- Hangs under a slider's carriage and presses on the back of its drive belt. Datum: the belt's back, on its centreline, at the carriage's middle.
- Above: the carriage's flat underside, 12.55 mm up. Four 6-32 screws come down through it on a 19.56 mm circle, at 45° to the belt, and reach 10 mm below it.
- Below: a toothed jaw, 25.4 mm wide, drawn up by two 6-32 screws 9.78 mm each side of the belt's centreline. They reach 5.5 mm above the jaw's top. The jaw closes on the part's underside and has a lane for the belt, 10 mm wide and 0.8 mm deep.
- The belt is 9.5 mm wide and 1 mm thick between its teeth, and must be backed flat over three teeth, from 9 mm on one side of the middle to 4 mm on the other. It should be pressed by 0.1 to 0.2 mm.
- Space between the rail's walls: 33.5 mm.
- Belt pull: 50 N, with 148 N in a stall.
- Yearly need: 500.

Height sets the belt's level, not its grip. At 12.7 mm, the part reaches 0.15 mm past the belt's free back, so the belt runs almost straight through the clamp. The jaw closes on the underside, and its 0.8 mm lane squeezes the 1 mm belt by 0.2 mm, the most that is asked for.

Both screw patterns lie on one 19.56 mm circle, so a round part is simplest: 25.4 mm across, turned from 6061-T6, then drilled and tapped right through in a jig. All six 6-32 threads keep about 1.2 mm of metal outside them.

The underside has to stay whole under the belt. The 12.7 mm bore from above therefore stops 7 mm down and leaves a 5.7 mm floor. The four diagonal holes come closest to the belt, and their edges pass 0.4 mm outside it.

The upper screws get 10 mm of thread and the jaw's screws 5.5 mm, ample for 148 N across the belt clamp.

CAD program (CadQuery, mm):

```python
"""Clamp spacer. Z = 0 is its underside, 0.15 mm below the belt's free back; the belt runs along X."""

from math import sqrt
import cadquery as cq

BORE = 12.7
HUB_CIRCLE = 19.56
HUB_R = HUB_CIRCLE / 2
HUB_SQUARE = HUB_CIRCLE / sqrt(2)
SCREW_D = 3.5
EDGE = 0.3  # chamfer on turned pieces
HUB_D = 25.4
CLAMP_SPACER_L, CLAMP_BORE_H = 12.7, 7
SIGNS = (-1, 1)

UPRIGHT = [(0, s * HUB_R) for s in SIGNS]


result = (
    cq.Workplane("XY")
    .circle(HUB_D / 2)
    .extrude(CLAMP_SPACER_L)
    .edges("%CIRCLE")
    .chamfer(EDGE)
    .faces(">Z")
    .workplane(origin=(0, 0, CLAMP_SPACER_L))
    .hole(BORE, CLAMP_BORE_H)  # blind, so that the underside backs the whole belt
    .pushPoints(UPRIGHT)
    .hole(SCREW_D)
    .rarray(HUB_SQUARE, HUB_SQUARE, 2, 2)
    .hole(SCREW_D)
)
```
